This piece holds a flat motor in the leg drive of a walking exoskeleton and lets the fitter tension the belt.

Take the motor's shaft axis as the datum, with Y along the belt. The motor is 68 mm across and hangs under the piece. Its face has a 22 mm pilot, 2 mm high, and four M4 threads, 7 mm deep, on a 48 mm circle at 45°. Four posts for M5 screws end level with that face, at X ±36 and Y ±22 mm. The motor must be able to shift 2 mm either way along Y.

A pulley 31 mm across turns above, starting 6.5 mm over the motor's face. Its belt runs off toward +Y, across two of the M4 threads, with its lower edge 8 mm over that face. The drive's cover leaves 108 mm across X.

The belt pulls with about 150 N at peak, some 12 mm above the face, and the motor reacts with 1.2 N m. We build 40 a year, for dry indoor use.

The job is a flat bridge from motor to posts, so I cut it from 4.76 mm 6061-T6 sheet. That stays under the pulley at 6.5 mm and leaves an M4 × 10 screw about 5.2 mm of thread in the motor. These screws must have button heads, 2.2 mm high, which pass 1 mm under the belt; a cap head, 4 mm high, would foul it.

The blank is 88 × 60 mm. A 22.3 mm hole centres the motor on its pilot, so the screws only clamp. Over the posts are four slots, 5.5 mm wide with 4 mm between their end centres. They give the 2 mm of travel each way, and the M5 screws lock the setting by friction.

Metal between the load paths is cut away: a notch 24 mm wide and 22 mm deep at each end, and one 52 mm wide and 6 mm deep along each long side. What remains is an arm to each post, with at least 3 mm beside its slot.

The outline, pilot hole and slots are laser-cut. The four 4.5 mm motor holes are drilled in a jig. The plate is then tumbled and anodised.

The part in FreeCAD (millimetres):

```python
"""Motor plate."""

from math import cos, radians, sin
import FreeCAD as App
import Part
from FreeCAD import Vector

CLEAR = {3: 3.4, 4: 4.5, 5: 5.5, 6: 6.6}
MOTOR_PCD = 48
MOTOR_PILOT = 22
MOTOR_PLATE_T = 4.76
POSTS = [(x, y) for x in (-36, 36) for y in (-22, 22)]  # about the motor


def bolt_circle(d, count, start=0):
    return [(d / 2 * cos(radians(start + 360 * k / count)), d / 2 * sin(radians(start + 360 * k / count))) for k in range(count)]


MOTOR_SCREWS = bolt_circle(MOTOR_PCD, 4, 45)


def holes(points, d, z0, z1):
    """Round holes in the open part, between two heights."""
    return [Part.makeCylinder(d / 2, z1 - z0, Vector(x, y, z0)) for x, y in points]


def slot(x, y, length, width, rotation=0):
    """A slot through the plate, by its overall length and width."""
    r = width / 2
    c = length / 2 - r
    wire = Part.Wire([
        Part.LineSegment(Vector(-c, -r, 0), Vector(c, -r, 0)).toShape(),
        Part.Arc(Vector(c, -r, 0), Vector(c + r, 0, 0), Vector(c, r, 0)).toShape(),
        Part.LineSegment(Vector(c, r, 0), Vector(-c, r, 0)).toShape(),
        Part.Arc(Vector(-c, r, 0), Vector(-c - r, 0, 0), Vector(-c, -r, 0)).toShape(),
    ])
    solid = Part.Face(wire).extrude(Vector(0, 0, MOTOR_PLATE_T))
    solid.Placement = App.Placement(Vector(x, y, 0), App.Rotation(Vector(0, 0, 1), rotation))
    return solid


def upright(shape, points):
    """The vertical edges of a shape that stand at the given points."""
    return [
        e for e in shape.Edges
        if e.BoundBox.ZLength > MOTOR_PLATE_T / 2
        and any(abs(e.CenterOfMass.x - x) < 0.01 and abs(e.CenterOfMass.y - y) < 0.01 for x, y in points)
    ]


plate = Part.makeBox(88, 60, MOTOR_PLATE_T, Vector(-44, -30, 0))
plate = plate.makeFillet(6, upright(plate, [(x, y) for x in (-44, 44) for y in (-30, 30)]))

notches = [slot(x, 0, 44, 24) for x in (-44, 44)] + [slot(0, y, 52, 12) for y in (-30, 30)]
plate = plate.cut(notches).removeSplitter()

# the corners where the notches meet the outline
corners = [(x, y) for x in (-44, 44) for y in (-12, 12)] + [(x, y) for x in (-26, 26) for y in (-30, 30)]
plate = plate.makeFillet(2, upright(plate, corners))

cuts = holes([(0, 0)], MOTOR_PILOT + 0.3, 0, MOTOR_PLATE_T)
cuts += [slot(x, y, 4 + CLEAR[5], CLEAR[5], 90) for x, y in POSTS]  # the slots tension the belt
cuts += holes(MOTOR_SCREWS, CLEAR[4], 0, MOTOR_PLATE_T)

result = plate.cut(cuts)
Part.show(result)
```
